- Fixed pivot on a folding leg, on which the link that moves the leg turns.
- Datum: the side face of the aluminium leg holder at z = 0, z pointing away from it.
- Holder: blind hole, reamed 8 mm, 16 mm deep. The pin must stay in it for good.
- Link: bronze, 4 mm thick, at z = 3.1 to 7.1, with an 8.02 mm eye in a 14 mm boss. It turns through part of a circle at each leg movement and must come off for service.
- A housing wall stands at z = 14.5.
- Link load: 1,700 N across the pin in a hard landing.
- Dry outdoor use, no regular greasing.
- Quantity: 40 a year.

The link pulls 5.1 mm out from the holder's face, so the pin is a short cantilever. At the face it sees 1,700 N x 5.1 mm / 51 mm³ = 170 MPa. Stainless 303 carries that, resists rust and turns well from bar.

The buried end is 8.03 mm, a 0.03 mm press in the reamed hole. It is 15 mm long, so it never reaches the bottom, and its tip tapers to start straight. An 11 mm collar stops against the holder and sets the depth. It is 2.9 mm thick and keeps the link off the holder.

The journal is 7.97 mm, which gives the eye 0.05 mm of play. A groove, 6 mm in diameter and 0.8 mm wide, takes a standard E-clip, so the link comes off without disturbing the press fit. Between collar and groove there are 4.5 mm for the 4 mm link. The pin ends at z = 10.2, 4.3 mm short of the wall.

The part in build123d (millimetres):

```python
"""Leg pin."""

from build123d import *

PIN_D = 8
PIN_PLAY = 0.03
LINK_Z = 17.6
LINK_T = 4
HOLDER_W = 29
LEG_PIN_SEAT = 16
PIN_R, PRESSED, CLIP_GROOVE = (PIN_D - PIN_PLAY) / 2, 0.015, (6, 0.8)  # a pressed end's oversize a side; groove for a DIN 6799 clip
LINK_SEAT, CLIP_SEAT = LINK_Z - 0.2 - HOLDER_W / 2, LINK_Z + LINK_T + 0.3 - HOLDER_W / 2  # from the holder's side
LEG_PIN = [(0, 1 - LEG_PIN_SEAT), (PIN_R - 0.3, 1 - LEG_PIN_SEAT), (PIN_D / 2 + PRESSED, 2 - LEG_PIN_SEAT), (PIN_D / 2 + PRESSED, 0), (5.5, 0), (5.5, LINK_SEAT), (PIN_R, LINK_SEAT), (PIN_R, CLIP_SEAT),
           (CLIP_GROOVE[0] / 2, CLIP_SEAT), (CLIP_GROOVE[0] / 2, CLIP_SEAT + CLIP_GROOVE[1]), (PIN_R, CLIP_SEAT + CLIP_GROOVE[1]), (PIN_R, CLIP_SEAT + 2.3), (PIN_R - 0.5, CLIP_SEAT + 2.8), (0, CLIP_SEAT + 2.8)]


def section(profile):
    """Half section of a turned piece, from (radius, z) points."""
    with BuildSketch(Plane.XZ) as half:
        Polygon(*profile, align=None)
    return half.sketch


profile = LEG_PIN

with BuildPart() as piece:
    revolve(section(profile), Axis.Z)

result = piece.part
```
